This arm carries a robot's forearm and swings ±75° from upright about a shoulder axis; 600 are needed a year. From that axis (x forward, y left, z up), a reducer with a 330 mm spigot, 20 long, and 24 M12 screws on a 366 circle drives it at y = -168. A 150 x 50 bearing for a crank sits at y = 26 to 76; the crank's hub turns beyond y = 80, out to 210 mm radius. At z = 1,050 two 80 mm journals, each with six M10 screws on a 112 circle, seat at y = ±166, and the forearm's lugs turn between them within y = ±106. The forearm's lever, at y = -7 to 100, swings down through the open back of the arm's head, and a link behind the arm joins it to the crank, with its pins 400 mm from each axis. Rubber buffers, 44 x 70, sit on the arm's back at y = 58, z = 368 and 687 to stop that link. Two more sit on the turning base under the hub, at y = -146 and 215 to 259 mm from the shoulder axis, with their faces 69° and 93° below forward; they must stop the arm 2° past each end of its swing. A 22 mm cable bundle runs up inside. The drive gives 22 kN m at peak; up to 135 kN acts along the arm, and the turning base twists it.

The arm must join four bearing places on two axes, stay stiff in twist and hide a cable. That calls for a hollow box, and a sand casting in ductile iron gives it in one piece.

At mid-height the box is about 270 x 320 mm with walls of 18 to 21. The 22 kN m peak bends it there by less than 15 MPa, so stiffness sets the section. Near the shoulder the left side draws in to y = 70 to clear the crank, and it widens above it.

The top opens into a fork with ears 56 mm thick. An open fork would rack when the base accelerates, so a sloping 16 mm cross wall closes the box under it, with a 104 x 88 hole for the cables. The hub's flange, 43 mm thick, takes the reducer's spigot and the M12 threads. Two lugs on the hub serve as end stops. Bores and faces are milled after casting.

The model, in build123d:

```python
"""Lower arm."""

import math
from collections import namedtuple
from functools import cache
from build123d import *

Bolts = namedtuple("Bolts", "m length grip spots")
Ring = namedtuple("Ring", "bore d width")
Reducer = namedtuple("Reducer", "spigot spigot_length d flange barrel barrel_end carrier length pilot pilot_length bore case_bolts carrier_bolts ratio")
Seat = namedtuple("Seat", "name on d depth cored precast fit over", defaults=(0, 0, False, False, 6))
Pad = namedtuple("Pad", "name on length width over", defaults=(6,))
BackFace = namedtuple("BackFace", "name on d depth")
Slot = namedtuple("Slot", "name on length width depth")  # its length lies along y
Band = namedtuple("Band", "name on inner outer half over fit", defaults=(6, False))  # a pad that is bent about the origin, half degrees to each side of x
Holes = namedtuple("Holes", "name on spots d depth thread sink pitch reamed pointed flat", defaults=(0, None, None, False, False, False))


def polar(r, angle):
    return r * math.cos(math.radians(angle)), r * math.sin(math.radians(angle))


def circle(d, count, start=0):
    return [polar(d / 2, start + 360 * k / count) for k in range(count)]


def corners(length, width):
    return [(i * length / 2, j * width / 2) for i, j in ((1, 1), (-1, 1), (-1, -1), (1, -1))]


def oblong(length, width, radius=0):
    return [(u, v, radius) for u, v in corners(length, width)]


def between(u0, u1, v0, v1, radius=0):
    return [(u0, v0, radius), (u1, v0, radius), (u1, v1, radius), (u0, v1, radius)]


def moved(points, u0, v0, angle=0):
    (c, s) = polar(1, angle)
    return [(u0 + c * u - s * v, v0 + s * u + c * v, *rest) for u, v, *rest in points]


def mirrored(half):
    """A closed outline from the half that lies above its first axis."""
    return half + [(u, -v, *rest) for u, v, *rest in reversed(half) if v]


def bent(inner, outer, half, run, radius):
    """A strip that is bent about the origin, half degrees to each side of the first axis, and runs on straight at both ends."""
    far = 1 / math.cos(math.radians(half))
    return mirrored([(outer * far, 0, outer), *moved([(outer, run, radius), (inner, run, radius)], 0, 0, half), (inner * far, 0, inner)])


def face(way, x=0, y=0, z=0):
    """The plane through a point that looks along an axis, such as "-Y"."""
    normal = [int(way[0] + "1") * (way[1] == axis) for axis in "XYZ"]
    return Plane((x, y, z), (0, 0, 1) if way[1] == "X" else (1, 0, 0), normal)


def flipped(plane):
    return Plane(plane.origin, plane.x_dir, -plane.z_dir)


def shifted(plane, u, v):
    return Plane(plane.from_local_coords((u, v, 0)), plane.x_dir, plane.z_dir)


ARM_LENGTH, CRANK_LENGTH = 1050, 400
J2_TRAVEL = (-75, 75)
SIDES = ("+Y", "-Y")
STOCK, DRAFT = 4, 1.5  # machining stock and draft of sand castings
BAND_RUN = 10  # a bent pad runs on straight by this at both ends
LEAD_IN, EDGE = 1, 0.5  # chamfers of bores and of turned edges
SLIDE = 0.02  # a bearing is pressed on its shaft first, and its outer ring then slides into its seat (H7)
FLOAT = 1
PITCH = {4: 0.7, 5: 0.8, 6: 1, 8: 1.25, 10: 1.5, 12: 1.75, 16: 2, 20: 2.5}
TAP_DRILL = {4: 3.3, 5: 4.2, 6: 5, 8: 6.8, 10: 8.5, 12: 10.2, 16: 14}
ZERO_HOLE = (5, 7)  # d, depth: a pair on each axis, by which the encoders are set
CARRIER_BOLTS = Bolts(16, 50, 27, [polar(128, 90 * group + 15 * k) for group in range(4) for k in range(-2, 3)])
SHOULDER_CASE_BOLTS = Bolts(12, 55, 37, circle(366, 24, 7.5))
JOURNAL_BOLTS = Bolts(10, 30, 14, circle(112, 6))
SHOULDER_REDUCER = Reducer(330, 20, 390, 37, 342, 112, 300, 132, 160, 5, 50, SHOULDER_CASE_BOLTS, CARRIER_BOLTS, 200)
BEARINGS = {"24020": Ring(100, 150, 50), "61914": Ring(70, 100, 16), "61808": Ring(40, 52, 7), "6001": Ring(12, 28, 8), "6008": Ring(40, 68, 15),
            "61904": Ring(20, 37, 9), "6803": Ring(17, 26, 5), "6004": Ring(20, 42, 12), "61818": Ring(90, 115, 13),
            "32212": Ring(60, 110, 29.75), "33108": Ring(40, 75, 26)}
ELBOW_SEAL = Ring(80, 110, 8)
CASE_FACE = 168  # where arm and crank meet their reducers
BUFFER, OVERRUN = (44, 70, 12), 2
J2_STOP_ANGLES = (-69, -93)
J2_STOP_Y = -146
J2_LUG = (250, 44, 64)  # outer radius, width at the tip and at the root
LINK_STOPS = (-67, 65)  # degrees between the crank and a square to the arm at which the link's ends meet buffers on the arm's back, well short of dead centre
ARM_ROWS = [(-100, -70, 144, 70), (-50, -94, 168, 70), (20, -104, 178, 70), (110, -103, 184, 70), (200, -95, 191, 71), (280, -86, 196, 82), (345, -81, 199, 120), (410, -78, 201, 153),
            (490, -76, 201, 160), (580, -75, 198, 160), (690, -75, 184, 160), (810, -77, 159, 160), (930, -78, 124, 160), (1050, -79, 84, 160)]
ARM_RIGHT, ARM_CORNER, ARM_WALL = -162, 24, 18
ARM_PARTING = ARM_RIGHT + ARM_CORNER
HUB_D, ARM_FLANGE_IN = 410, -125
ARM_BOSS_D, ARM_BOSS_Y = 190, 76
EAR_D, EAR_IN, EAR_OUT, FORK_FLOOR = 186, 110, 166, 930
FOOT_WINDOW, HEAD_WINDOW = (100, 110, -118, -12), (0, 835, -84, EAR_IN - 1)  # ways for the cables and the forearm's lever: front, end in z, right, left
FORK_WALL, FORK_WALL_HOLE = [(120, FORK_FLOOR - 1), (-70, HEAD_WINDOW[1] - 7)], between(-50, 54, -76, 12, 24)
LINK_Y = 58
LINK_BOSS = Ring(54, 100, 72)
LIGHT_PLATE = 4.76
BRACKET_BOLTS = Bolts(6, 16, LIGHT_PLATE, [(0, 16), (0, -16)])
BRACKET_FACES = [face("-X", -98, -62, FOOT_WINDOW[1] + 24), Plane((-72, -32, HEAD_WINDOW[1] - 22), (0, 0, -1), (-1, 0, 0))]
LINK_BUFFER_SEATS = [face("-X", round(x + LINK_BOSS.d / 2 + BUFFER[2]), LINK_Y, round(z + end)) for end, angle in zip((0, ARM_LENGTH), LINK_STOPS) for x, z in [polar(-CRANK_LENGTH, angle)]]


def tapped(name, on, bolts):
    thread = math.ceil(bolts.length - bolts.grip + 2 * PITCH[bolts.m])
    return Holes(name, on, bolts.spots, bolts.m, math.ceil(thread + 2.5 * PITCH[bolts.m]), thread)


def zero_hole(axis, radius):
    """One of two radial holes across a joint. At the axis's zero, gauge pins in them stand in line."""
    return Holes("zero hole", axis.offset(radius), [(0, 0)], *ZERO_HOLE, pointed=True)


ARM_HUB_FACE, CRANK_HUB_FACE = face("-Y").offset(CASE_FACE), face("+Y").offset(CASE_FACE)
ARM_CUTS, CRANK_CUTS = ([Seat("reducer face", hub, HUB_D + 8, cored=310), Seat("reducer pilot", hub, SHOULDER_REDUCER.spigot, SHOULDER_REDUCER.spigot_length + 1, 300, fit=True),
                         tapped("reducer bolts", hub, SHOULDER_CASE_BOLTS)] for hub in (ARM_HUB_FACE, CRANK_HUB_FACE))
ARM_CUTS[-1:] = [ARM_CUTS[-1]._replace(spots=[s for s in SHOULDER_CASE_BOLTS.spots if s[1] > 0]),
                 ARM_CUTS[-1]._replace(spots=[s for s in SHOULDER_CASE_BOLTS.spots if s[1] < 0], depth=CASE_FACE + ARM_FLANGE_IN + 1)]
ARM_CUTS += [Seat("bearing face", face("+Y", y=ARM_BOSS_Y), ARM_BOSS_D + 6, cored=130), Seat("bearing seat", face("+Y", y=ARM_BOSS_Y), BEARINGS["24020"].d + SLIDE, BEARINGS["24020"].width + FLOAT, 134, fit=True)]
for side in SIDES:
    ear = face(side, z=ARM_LENGTH).offset(EAR_OUT)
    ARM_CUTS += [Seat("ear face", ear, EAR_D + 4, cored=64), Seat("journal bore", ear, ELBOW_SEAL.bore, EAR_OUT - EAR_IN + 2, 70, fit=True), tapped("journal screws", ear, JOURNAL_BOLTS)]
ARM_CUTS += [cut for on in BRACKET_FACES for cut in (Pad("bracket seat", shifted(on, -8, 0), 56, 60, 8), Holes("bracket screws", on, BRACKET_BOLTS.spots, BRACKET_BOLTS.m, 30, 26))]
ARM_CUTS += [*[Pad("buffer seat", on, BUFFER[0] + 20, BUFFER[1] + 20) for on in LINK_BUFFER_SEATS], zero_hole(face("+X", y=J2_STOP_Y), HUB_D / 2)]
CRANK_BEARING_Y = ARM_BOSS_Y - BEARINGS["24020"].width


def rounded(points):
    """For each corner (u, v, radius): where its arc starts, its middle, where it ends, and its centre."""
    arcs = []
    for before, here, after in zip(points[-1:] + points[:-1], points, points[1:] + points[:1]):
        p, radius = Vector(here[:2]), here[2] if len(here) > 2 else 0
        if not radius:
            arcs.append((p, p, p, None))
            continue
        a, b = (Vector(before[:2]) - p).normalized(), (Vector(after[:2]) - p).normalized()
        half, inward = math.acos(a.dot(b)) / 2, (a + b).normalized()
        centre = p + inward * (radius / math.sin(half))
        arcs.append((p + a * (radius / math.tan(half)), centre - inward * radius, p + b * (radius / math.tan(half)), centre))
    return arcs


def outline(on, points):
    """A sketch of straight sides with rounded corners."""
    arcs = rounded(list(points))
    with BuildSketch(on) as sketch:
        with BuildLine():
            for (start, middle, end, centre), following in zip(arcs, arcs[1:] + arcs[:1]):
                if centre is not None:
                    ThreePointArc(start, middle, end)
                Line(end, following[0])
        make_face()
    return sketch.sketch.face()


def discs(on, d, spots=((0, 0),)):
    with BuildSketch(on) as sketch:
        with Locations(*spots):
            Circle(d / 2)
    return sketch.sketch


def prism(on, points, start, end, mode=Mode.ADD, draft=0):
    """Extrudes an outline between two offsets of a plane; with draft it narrows toward the end."""
    if end < start:
        on, points, start, end = flipped(on), [(u, -v, *rest) for u, v, *rest in points], -start, -end
    extrude(outline(on.offset(start), points), end - start, dir=on.z_dir, taper=draft, mode=mode)


def rod(on, d, start, end, mode=Mode.ADD, spots=((0, 0),)):
    extrude(discs(on.offset(start), d, spots), end - start, dir=on.z_dir, mode=mode)


def spin(section, on=Plane.XY, mode=Mode.ADD):
    """Revolves a section of (diameter, z) or (diameter, z, radius) about a plane's normal."""
    revolve(outline(Plane(on.origin, on.x_dir, -on.y_dir), [(d / 2, *rest) for d, *rest in section]), Axis(on.origin, on.z_dir), mode=mode)


def barrel(on, d, start, parting, end, mode=Mode.ADD):
    """A round boss of diameter d at the parting, with draft toward both ends."""
    lean = 2 * math.tan(math.radians(DRAFT))
    spin([(0, start), *[(d - lean * abs(z - parting), z) for z in sorted({start, parting, end})], (0, end)], on, mode)


def tap_drill(holes):
    return holes.d - holes.pitch if holes.pitch else TAP_DRILL[holes.d]


def cutters(cut):
    """The room that one machined feature takes."""
    if isinstance(cut, Pad):
        return [extrude(outline(cut.on, oblong(cut.length, cut.width, 9.5)), cut.over, dir=cut.on.z_dir, mode=Mode.PRIVATE)]
    if isinstance(cut, Band):
        return [extrude(outline(cut.on, bent(cut.inner, cut.outer, cut.half, BAND_RUN, 9.5)), cut.over, dir=cut.on.z_dir, mode=Mode.PRIVATE)]
    if isinstance(cut, Slot):
        with BuildSketch(cut.on, mode=Mode.PRIVATE) as slot:
            SlotOverall(cut.length, cut.width, rotation=90)
        return [extrude(slot.sketch, cut.depth, dir=-cut.on.z_dir, mode=Mode.PRIVATE)]
    if isinstance(cut, BackFace):
        section = [(cut.d, -cut.depth - STOCK), (cut.d, -cut.depth)]
    elif isinstance(cut, Seat):
        section = [(cut.d, -cut.depth), *([(cut.d, -LEAD_IN), (cut.d + 4 * LEAD_IN, LEAD_IN)] if cut.fit else [(cut.d, cut.over)])]
    else:
        section = [(tap_drill(cut), -cut.depth), (tap_drill(cut), -cut.thread), (cut.d, -cut.thread)] if cut.thread else [(cut.d, -cut.depth)]
        if cut.reamed:
            section = [(cut.d - 0.2, -cut.depth - 1), (cut.d - 0.2, -cut.depth), *section]
        section += [(cut.d, -cut.sink[1]), (cut.sink[0], -cut.sink[1]), (cut.sink[0], 2 * STOCK)] if cut.sink else [(cut.d, EDGE)]
    drill_point = 0.3 * section[0][0] * getattr(cut, "pointed", False)
    room = revolve(outline(Plane.XZ, [(d / 2, z) for d, z in [(0, section[0][1] - drill_point), *section, (0, section[-1][1])]]), Axis.Z, mode=Mode.PRIVATE)
    return [cut.on.location * Pos(*spot) * room for spot in getattr(cut, "spots", [(0, 0)])]


def machine(cuts):
    """Takes the faces, then the seats, then the holes out of the piece that is being built."""
    stage = lambda cut: 2 if isinstance(cut, Holes) else int(getattr(cut, "fit", False))
    for k in sorted(set(map(stage, cuts))):
        add([room for cut in cuts if stage(cut) == k for room in cutters(cut)], mode=Mode.SUBTRACT)


SIDE_VIEW = Plane((0, 0, 0), (1, 0, 0), (0, -1, 0))  # sketches in (x, z); offsets run along -y


def slab(points, y0, y1, mode=Mode.ADD, draft=0):
    """An outline in (x, z), extruded from y0 to y1."""
    prism(SIDE_VIEW, points, -y0, -y1, mode, draft)


def arm_section(z, rear, front, left, wall=0):
    right = ARM_RIGHT + wall if not wall or z > 250 else ARM_FLANGE_IN + 3
    lean, radius = (left - ARM_RIGHT) * math.tan(math.radians(DRAFT)), ARM_CORNER - wall * 0.7
    return outline(Plane.XY.offset(z), [(rear + wall, right, radius), (front - wall, right, radius), (front - wall - lean, left - wall * 1.15, radius), (rear + wall + lean, left - wall * 1.15, radius)])


@cache
def arm_body():
    with BuildPart() as body:
        loft([arm_section(*row) for row in ARM_ROWS])
        barrel(face("+Y"), HUB_D, -CASE_FACE - STOCK, ARM_PARTING, ARM_FLANGE_IN)
        barrel(face("+Y"), ARM_BOSS_D + 12, ARM_PARTING, ARM_PARTING, ARM_BOSS_Y + STOCK)
        barrel(face("+Y", z=ARM_LENGTH), EAR_D + 4, -EAR_OUT - STOCK, ARM_PARTING, EAR_OUT + STOCK)
        for angle, end, way in zip(J2_STOP_ANGLES, J2_TRAVEL[::-1], (1, -1)):
            lug = moved([(180, 0), (J2_LUG[0], 0, 4), (J2_LUG[0] - 4, way * J2_LUG[1], 10), (180, way * J2_LUG[2])][::way], 0, 0, angle + end + way * OVERRUN)
            for y in (2 - CASE_FACE, ARM_FLANGE_IN - 1):
                slab(lug, ARM_PARTING, y, draft=DRAFT)
        for on in LINK_BUFFER_SEATS:
            prism(on, oblong(BUFFER[0] + 12, BUFFER[1] + 12, 12), on.origin.X + 70, STOCK, draft=5)
    return body.part


def hub_recess(on):
    spin([(0, -SHOULDER_REDUCER.spigot_length - 3), (SHOULDER_REDUCER.spigot - 10, -SHOULDER_REDUCER.spigot_length - 3, 5), (SHOULDER_REDUCER.spigot - 7, 30), (0, 30)], on)


@cache
def arm_core():
    with BuildPart() as core:
        loft([arm_section(*row, ARM_WALL) for row in ARM_ROWS])
        prism(Plane.XY, oblong(600, 600), ARM_ROWS[0][0] - 10, ARM_ROWS[0][0] + ARM_WALL, Mode.SUBTRACT)
        for side in (1, -1):  # the walls thicken into the ears
            prism(face("+X"), [(FORK_FLOOR - 130, side * 150), (FORK_FLOOR + 10, side * (EAR_IN - 14)), (ARM_LENGTH + 10, side * (EAR_IN - 14)), (ARM_LENGTH + 10, side * 150)], -200, 300, Mode.SUBTRACT)
        prism(face("+X"), between(FORK_FLOOR, ARM_LENGTH + 160, -EAR_IN, EAR_IN, 55), -120, 150)
        rod(face("+Y"), ARM_BOSS_D - 10, CRANK_BEARING_Y - 10, ARM_BOSS_Y, Mode.SUBTRACT)
        rod(face("+Y"), 138, 0, ARM_BOSS_Y + 50)
        prism(face("+X"), between(-150, FOOT_WINDOW[1], -FOOT_WINDOW[3], -FOOT_WINDOW[2], 20), -150, FOOT_WINDOW[0])
        prism(face("+X"), between(HEAD_WINDOW[1], ARM_LENGTH, -HEAD_WINDOW[3], -HEAD_WINDOW[2], 12), -120, HEAD_WINDOW[0])
        slab(FORK_WALL + moved(FORK_WALL[::-1], 0, -ARM_WALL), -EAR_OUT, EAR_OUT, Mode.SUBTRACT)
        prism(Plane.XY, FORK_WALL_HOLE, FORK_WALL[1][1] - ARM_WALL, FORK_FLOOR)
        rod(face("+Y", z=ARM_LENGTH), ELBOW_SEAL.bore - 2 * STOCK, -EAR_OUT - 40, EAR_OUT + 40)
        hub_recess(ARM_HUB_FACE)
    return core.part


body = arm_body()
core = arm_core()
cuts = ARM_CUTS

with BuildPart() as piece:
    add(body)
    add(core, mode=Mode.SUBTRACT)
    machine(cuts)

result = piece.part
```
